An electronics tray stands on four of these over a robot's base plate. The tray and all that it carries weigh about 1.1 kg.
- Base plate top to tray underside: 94 mm.
- M4 screws enter from both ends, up to 10.5 mm deep.
- Shaking over thresholds: 20 N sideways at the top.
- The nearest neighbour is 8 mm from the post's axis.
- Both ends must be square, so that the tray lies flat.
- 4,000 a year, indoors.

Twenty newtons at 94 mm is 1.9 N m at the foot. A 10 mm bar, allowing for its threaded hole, takes that at about 20 MPa, so strength is no issue. The diameter is set by a good bearing face round an M4 thread, and it keeps 3 mm from the nearest neighbour.

I use drawn 6061 bar at its stock diameter and only face it to 94 mm, chamfer it and tap it. Facing on a lathe gives square ends. Aluminium needs no coating indoors.

Both ends have the same M4 thread, 12 mm deep, which takes the longest screw with 1.5 mm to spare. The holes are drilled 3 mm deeper for the tap. With both ends alike, the post can't be fitted upside down.

The part in CadQuery (millimetres):

```python
"""Tray post."""

import cadquery as cq

CHAMFER, THREAD_LEAD_IN = 0.5, 0.3  # turned pieces
BASE_Z = 86
BASE_T = 6
DECK_Z = BASE_Z + BASE_T
TRAY_Z = 186
TRAY_POST_D, TRAY_POST_THREAD = 10, (4, 12)
PITCH = {3: 0.5, 4: 0.7, 5: 0.8, 6: 1.0, 8: 1.25}


def drilled_depth(size, depth):
    """How deep the full diameter is drilled under a blind thread."""
    return depth + size / 2 + 1


def blind_thread(size, depth):
    """The room of a blind tapped hole with its lead-in, from z = 0 down."""
    core, deep = (size - PITCH[size]) / 2, drilled_depth(size, depth)
    return (
        cq.Workplane("XZ")
        .polyline([
            (0, 0),
            (size / 2 + THREAD_LEAD_IN, 0),
            (size / 2, -THREAD_LEAD_IN),
            (size / 2, -depth),
            (core, -depth),
            (core, -deep),
            (0, -deep - 0.6 * core),
        ])
        .close()
        .revolve(360, (0, 0), (0, 1))
    )


d = TRAY_POST_D
length = TRAY_Z - DECK_Z
thread = TRAY_POST_THREAD

room = blind_thread(*thread)
post = (
    cq.Workplane("XY")
    .circle(d / 2)
    .extrude(length)
    .edges("%CIRCLE")
    .chamfer(CHAMFER)
    .cut(room.rotate((0, 0, 0), (1, 0, 0), 180))
    .cut(room.translate((0, 0, length)))
)

result = post
```
